- Joins five upright air vanes in an air conditioner's outlet, so that one finger turns them all.
- Datum: the shoulder of the middle vane's crank pin. Sizes in mm.
- Five crank pins point upward, 4 in diameter and 56 apart. Each moves round a pivot 21 behind it.
- The pins are slit and can give. Each has a groove 3.1 in diameter, from 1.2 to 2.3 above the shoulder.
- Each vane is 1.6 thick and rises beside the link, 5.1 behind its pin's axis. The link must stop it at 30° each way.
- A fan rotor turns 16 above the shoulders. The user's finger must stay at least 40 below it.
- The outlet's floor comes within 36 below the shoulders.
- Air at 10 to 50 °C, sometimes damp.
- 600,000 a year, two in each unit.

The link is a flat PP bar, 238 × 8 × 2 mm, with five 4.2 mm holes at 56 mm. PP runs on the pins without grease and suits a snap.

The 8 mm width is the stop. The bar's edge lies 4 mm from the pins, and a vane standing 5.1 mm behind its pin touches it at 30°.

Only the middle hole has a lip, 0.8 mm high and 3.3 mm across. The slit pin closes as it passes, and the lip rests in its groove. The other four pins just stand in their holes, so the link goes on with one click.

A grip hangs 34 mm down from a tab midway between two vanes. Its end is 50 mm below the rotor, and about 2 mm above the outlet's floor at the closest point. It is 2.6 mm thick and 9 mm wide where it leaves the bar, and drafted so that the tool opens straight.

The model, in FreeCAD:

```python
"""Vane link."""

import math

import FreeCAD as App
import Part
from FreeCAD import Vector

DRAFT = 0.6
PIN_D = 4  # of the vanes' crank pins
VANES = 5
VANE_PITCH = 56
LINK_W = 8
LINK_T = 2
LINK_LIP = 0.8
GRIP, GRIP_L = (2.6, 9), 34  # hangs from the link to the lip of the outlet

tab = Part.makeBox(8, 12, LINK_T, Vector(VANE_PITCH / 2 - 4, -11, 0))
uprights = [e for e in tab.Edges if abs(e.tangentAt(e.FirstParameter).z) > 0.99]
tab = tab.makeFillet(2, uprights)

# a lip that snaps on the middle vane
lip_z = Vector(0, 0, LINK_T - LINK_LIP)
lip = Part.makeCylinder(PIN_D / 2 + 0.1, LINK_LIP, lip_z).cut(
    Part.makeCylinder(PIN_D / 2 - 0.35, LINK_LIP, lip_z)
)

# the grip, far below the rotor
x, y = GRIP[0] / 2, GRIP[1] / 2
inset = GRIP_L * math.tan(math.radians(DRAFT))
grip = Part.makeWedge(
    -x, 0, -y, -y + inset, -x + inset,
    x, GRIP_L, y, y - inset, x - inset,
)
grip.Placement = App.Placement(
    Vector(VANE_PITCH / 2, -6, 0), App.Rotation(Vector(1, 0, 0), -90)
)

end = ((VANES - 1) * VANE_PITCH + 6) / 2
r = LINK_W / 2
outline = Part.Wire([
    Part.LineSegment(Vector(-end, -r, 0), Vector(end, -r, 0)).toShape(),
    Part.Arc(Vector(end, -r, 0), Vector(end + r, 0, 0), Vector(end, r, 0)).toShape(),
    Part.LineSegment(Vector(end, r, 0), Vector(-end, r, 0)).toShape(),
    Part.Arc(Vector(-end, r, 0), Vector(-end - r, 0, 0), Vector(-end, -r, 0)).toShape(),
])
link = Part.Face(outline).extrude(Vector(0, 0, LINK_T)).fuse(tab)
for i in range(VANES):
    pin = Vector((i - (VANES - 1) / 2) * VANE_PITCH, 0, 0)
    link = link.cut(Part.makeCylinder(PIN_D / 2 + 0.1, LINK_T, pin))
link = link.fuse(lip).fuse(grip).removeSplitter()

result = link
Part.show(result)
```
